A small transformer supplies a motor drive's electronics from its 540 V link. This part carries the windings and stands on the circuit board.

Datum: the middle of the core, on the board's face; y runs along the core's legs.

- Core: two E 25/13/7 halves on an axis 10.5 mm over the board. The sizes here are the middle of their tolerances. The centre leg is 7.25 x 7.2. The window is 17.9 long and 17.9 across. The core's backs are 7.2 high and 3.6 thick.
- Windings: they build up to 4.0 mm.
- Pins: seven, 0.8 mm thick with 1.2 mm heads. Five stand at y = 10, 5 mm apart and centred; two at y = -10, x = ±10.
- Wire ends: wrapped on the pins, up to 2.4 mm high in all. Three insulated leads with 0.8 mm cores leave on the two-pin side without pins.
- Soldering heat at the pins; flame-retardant.
- 20,000 a year.

Glass-filled PBT stands the heat of soldering and can be moulded over the seven pins, whose heads anchor them.

The square tube has a 7.7 mm bore, which leaves the leg about 0.23 mm a side. Its wall is 0.8: with 4.0 mm of winding the coil ends 8.65 from the axis, inside the window's 8.95. The cheeks are 15.6 apart at the axis and 17.2 over their outsides, so they drop into the 17.9 window.

Those are the core's middle sizes, though. An E 25/13/7 may have a leg of 7.5 and a window only 17.4 long, and a 7.5 bore with 0.9 walls would have no play in either. The 7.7 bore and the 0.8 walls of tube and cheeks leave the largest leg 0.1 a side and the shortest window 0.2 in all.

Each cheek carries a rail, 26 x 3.6 mm, that passes 0.35 under the core's back and holds the pins. Feet of 1.2 mm keep the rail 3.2 off the board, which leaves room for two wraps on a pin. Four slots in each rail, 2.2 wide, lead the wires down from the coil. The tool parts through the tube's axis, and a slide from each end forms half the bore. Below the axis the inner faces of cheeks, rails and feet stand up to 10.5 mm high, and the part shrinks onto the steel between them. Without draft it would drag on that steel, so they lean back by 0.5°, as the cheeks do above the axis.

The model, in CadQuery:

```python
"""Flyback bobbin. Each cheek carries a rail that is moulded over the pins, with four slots for the wires and two feet."""

import math
import cadquery as cq

DRAFT, RIB_DRAFT = 1, 0.5
EDGE_BREAK = 0.3
LEAD_TAIL = 3.5
FLYBACK_AXIS = 10.5
SPOOL_BORE, SPOOL_WALL, SPOOL_CHEEK, SPOOL_ROOM = 7.7, 0.8, 17.4, 15.6   # they pass the core's largest leg, 7.5, and enter its shortest window, 17.4
SPOOL_RAIL, SPOOL_RAIL_Z, SPOOL_FOOT, SPOOL_SLOT, SPOOL_OUTER_SLOT_Z = (26, 3.6), (3.2, FLYBACK_AXIS - SPOOL_BORE / 2 - 0.1), 1.2, 2.2, 5
FLYBACK_PIN, FLYBACK_PIN_LONG, FLYBACK_PIN_HEAD = 0.8, 9, (1.2, 0.5)
FLYBACK_PITCH = 5
FLYBACK_ROW = 10
FLYBACK_PINS = [(k * FLYBACK_PITCH, s * FLYBACK_ROW) for s, row in ((1, range(-2, 3)), (-1, (2, -2))) for k in row]   # the last two only hold it on the board


def spool_section(sketch):
    """A workplane across the spool's axis, with the sketch on it; it extrudes toward the front."""
    return cq.Workplane("XZ", origin=(0, 0, FLYBACK_AXIS)).placeSketch(sketch)


def rounded_square(size, radius):
    return cq.Sketch().rect(size, size).vertices().fillet(radius)


def spool_bore():
    bore = spool_section(rounded_square(SPOOL_BORE, EDGE_BREAK))
    return bore.extrude(SPOOL_ROOM / 2 + SPOOL_WALL, taper=-RIB_DRAFT)


def make_flyback_pins():
    """Their heads anchor them in the rail."""
    return (
        cq.Workplane("XY", origin=(0, 0, FLYBACK_PIN_LONG - LEAD_TAIL))
        .pushPoints(FLYBACK_PINS)
        .circle(FLYBACK_PIN / 2)
        .extrude(-FLYBACK_PIN_LONG)
        .pushPoints(FLYBACK_PINS)
        .circle(FLYBACK_PIN_HEAD[0] / 2)
        .extrude(-FLYBACK_PIN_HEAD[1])
    )


inside, tube = SPOOL_ROOM / 2, SPOOL_BORE + 2 * SPOOL_WALL
outside = inside + SPOOL_WALL
rail_y = inside + SPOOL_RAIL[1] / 2

# The cheek: its outline from the front, and its section, which is solid to the middle until the winding's room is cut
outline = cq.Sketch().trapezoid(SPOOL_CHEEK, SPOOL_CHEEK, 90 - DRAFT).vertices().fillet(SPOOL_WALL)
section = (
    cq.Workplane("YZ")
    .polyline([
        (0, SPOOL_RAIL_Z[0]),
        (outside, SPOOL_RAIL_Z[0]),
        (outside, 2 * FLYBACK_AXIS),
        (0, 2 * FLYBACK_AXIS),
    ])
    .close()
    .extrude(SPOOL_CHEEK, both=True)
)
bobbin = spool_section(outline).extrude(-2 * inside).intersect(section)

# The rail and its feet
bobbin = bobbin.union(
    cq.Workplane("XY", origin=(0, rail_y, SPOOL_RAIL_Z[0]))
    .rect(*SPOOL_RAIL)
    .extrude(SPOOL_RAIL_Z[1] - SPOOL_RAIL_Z[0])
)
bobbin = bobbin.union(
    cq.Workplane("XY", origin=(0, rail_y, 0))
    .rarray(SPOOL_RAIL[0] - SPOOL_FOOT, 1, 2, 1)
    .rect(SPOOL_FOOT, SPOOL_RAIL[1])
    .extrude(SPOOL_RAIL_Z[0])
)

# The winding's room: from the tool's parting at the axis it widens up and down, which drafts cheek, rail and feet
widening = FLYBACK_AXIS * math.tan(math.radians(RIB_DRAFT))
bobbin = bobbin.cut(
    cq.Workplane("YZ")
    .polyline([
        (0, 0),
        (inside + widening, 0),
        (inside, FLYBACK_AXIS),
        (inside + widening, 2 * FLYBACK_AXIS),
        (0, 2 * FLYBACK_AXIS),
    ])
    .close()
    .extrude(SPOOL_RAIL[0], both=True)
)

# The tube crosses that room
bobbin = bobbin.union(spool_section(rounded_square(tube, SPOOL_WALL)).extrude(-outside))

# The slots for the wires
for pitch, roof in ((FLYBACK_PITCH, FLYBACK_AXIS - tube / 2), (3 * FLYBACK_PITCH, SPOOL_OUTER_SLOT_Z)):
    bobbin = bobbin.cut(
        cq.Workplane("XY", origin=(0, rail_y, 0))
        .rarray(pitch, 1, 2, 1)
        .rect(SPOOL_SLOT, SPOOL_RAIL[1])
        .extrude(roof)
    )

bobbin = bobbin.mirror("XZ", union=True)
bore = spool_bore()
bobbin = bobbin.cut(bore).cut(bore.mirror("XZ"))

result = bobbin.cut(make_flyback_pins())
```
